This shaft carries the motor rotor in the pan and tilt drives of a remote camera head, two per head and 40 a year. Distances run backward from the front face of the front bearing. Bearings 10 × 26 × 8 sit at 0–8 and 41–49 mm. A ring-shaped rotor, bore Ø18, is bonded on at 14–36 mm and slides on from the rear. Ahead of the datum, a gear's wave generator of bore Ø8 reaches from 2 to 20 mm, with a set screw 7 mm ahead. A brake hub of bore Ø8 sits at 55–68 mm, with its set screw at 65 mm. A Ø6 × 3 sensor magnet ends the shaft, its outer face at 73.5 mm. Torque peaks at 0.7 N m, at about 1,000 rpm.

Everything behind the front bearing goes on from the rear, so the diameters have to fall toward that end. A Ø22 collar at 12–14 mm stops the rotor, which is bonded on a Ø17.96 seat; then come a Ø10 bearing seat and a Ø8 stub for the brake. In front a second Ø10 seat leads to the Ø8 stub for the wave generator. Ø14 shoulders locate both bearings.

Torque is no problem: 0.7 N m gives less than 10 MPa in a Ø8 stub, even at its flat. Each stub has a milled flat 0.7 mm deep under its set screw, so that the screw can't raise a burr that locks the hub on.

The magnet sits in a pocket 2.5 mm deep in the end. I choose 303 stainless because it turns freely and, being practically non-magnetic, doesn't draw off the magnet's field. The shaft is turned from both ends, and its bearing seats are ground.

The model, in build123d:

```python
"""Rotor shaft. z points forward along the axis, and the front face of the front bearing lies at z = -46."""

import math
from build123d import *

LEAD = 0.5  # lead-in chamfer of the front end and of the front bearing's seat
SLIP = 0.04
ROTOR_BEARING = (10, 26, 8, 15)  # 6000
FRONT_BEARING = -46
REAR_BEARING = -87
ROTOR_BORE = 18
ROTOR_SEAT = -60
ROTOR_L = 22
STUB_D, STUB_FLAT, SHAFT_FRONT, SHAFT_BACK = 8, 3.3, -28, -119
BELL_END = -100
BRAKE_L = 14


def outline(points):
    """A face through the corners (x, y) or (x, y, radius)."""
    path, ends = [Vector(*p[:2]) for p in points], []
    for k, (p, at) in enumerate(zip(points, path)):
        if len(p) < 3:
            ends.append((at, None, at))
            continue
        a, b = (path[k - 1] - at).normalized(), (path[(k + 1) % len(path)] - at).normalized()
        half = math.acos(a.dot(b)) / 2
        ends.append((at + a * (p[2] / math.tan(half)), at + (a + b).normalized() * (p[2] / math.sin(half) - p[2]), at + b * (p[2] / math.tan(half))))
    return joined(ends)


def joined(ends):
    edges = []
    for (start, middle, end), after in zip(ends, ends[1:] + ends[:1]):
        if middle is not None:
            edges.append(Edge.make_three_point_arc(start, middle, end))
        if (after[0] - end).length > 1e-6:
            edges.append(Edge.make_line(end, after[0]))
    face = Face(Wire(edges))
    return face if face.normal_at().Z > 0 else -face


def half_section(points):
    """The face that is revolved about z, from (radius, z) corners."""
    return Plane.XZ * outline(points)


ROTOR_BEARING_W = ROTOR_BEARING[2]
STUB_R, BEARING_R, ROTOR_R = (STUB_D - 0.02) / 2, ROTOR_BEARING[0] / 2 + 0.003, (ROTOR_BORE - SLIP) / 2
FRONT_SHOULDER = FRONT_BEARING - ROTOR_BEARING_W
MAGNET_D = 6
ROTOR_SHAFT_SECTION = [(0, SHAFT_FRONT), (STUB_R - LEAD, SHAFT_FRONT), (STUB_R, SHAFT_FRONT - LEAD), (STUB_R, -44), (BEARING_R - LEAD, -44), (BEARING_R, -44 - LEAD), (BEARING_R, FRONT_SHOULDER),
                       (7, FRONT_SHOULDER), (7, ROTOR_SEAT + 2), (11, ROTOR_SEAT + 2), (11, ROTOR_SEAT), (ROTOR_R, ROTOR_SEAT), (ROTOR_R, ROTOR_SEAT - ROTOR_L), (7, ROTOR_SEAT - ROTOR_L - 2),
                       (7, REAR_BEARING), (BEARING_R, REAR_BEARING), (BEARING_R, REAR_BEARING - 9), (STUB_R, REAR_BEARING - 10), (STUB_R, SHAFT_BACK + 0.3), (STUB_R - 0.3, SHAFT_BACK),
                       (MAGNET_D / 2 + 0.025, SHAFT_BACK), (MAGNET_D / 2 + 0.025, SHAFT_BACK + 2.5), (0, SHAFT_BACK + 2.5)]
SHAFT_FLATS = ((-43, -35), (BELL_END - BRAKE_L, BELL_END - 2))  # under the wave generator's and the brake hub's set screws

with BuildPart() as part:
    revolve(half_section(ROTOR_SHAFT_SECTION), Axis.Z)
    for low, high in SHAFT_FLATS:
        with Locations((STUB_FLAT, 0, low)):
            Box(STUB_D, STUB_D, high - low, align=(Align.MIN, Align.CENTER, Align.MIN), mode=Mode.SUBTRACT)

result = part.part
```
